- The tread of a driven wheel that moves a wall printer in exact 26 mm steps.
- Sits on an aluminium rim, 96 mm in diameter and 38 mm wide, with 1 mm chamfers.
- Heights from the wheel's axis: the deck above is at +67.5 mm, and the lowest edge of the base, a pulley's flange, at -37 mm. That edge must clear the floor by at least 20 mm.
- Carries 147 N at rest, up to 294 N when the machine rocks.
- Drive torque up to 3 N m, with frequent starts and reversals.
- Hard, level indoor floors that mustn't be scratched.
- A 0.1 mm error in diameter may not shift a step by more than 0.03 mm.
- We need 800 a year.

The deck and the floor clearance leave an outside radius between 57 and 67.5 mm. I take 62.5: 5 mm free under the deck and 25.5 mm under the base. On the 96 mm rim that gives about 14 mm of natural rubber, which grips and is kind to floors.

The tyre is pressed in a simple two-part mould with stock on the tread. Moulded rubber isn't round enough to measure steps with, so the tread is turned true to the bore, which also removes the flash. A 0.1 mm diameter error then costs 26 x 0.1/125 = 0.02 mm a step.

The bore is 96.1 mm, leaving an even 0.05 mm glue line all round. Full rim width and 5 mm rounded shoulders leave 28 mm of flat tread.

CAD program (OpenSCAD, mm):

```openscad
// Tyre. The tread is turned true to the bore.

$fn = 192;

WHEEL_D = 125;
WHEEL_W = 38;
RIM_D = 96;
TYRE_SHOULDER = 5;

bore_r = (RIM_D + 0.1) / 2;
shoulder_x = WHEEL_D / 2 - TYRE_SHOULDER;

module tyre_profile() {
    hull() {
        translate([bore_r, 0])
            square([shoulder_x - bore_r, WHEEL_W]);
        for (y = [TYRE_SHOULDER, WHEEL_W - TYRE_SHOULDER])
            translate([shoulder_x, y])
                circle(r = TYRE_SHOULDER);
    }
}

module tyre() {
    rotate_extrude()
        tyre_profile();
}

tyre();
```
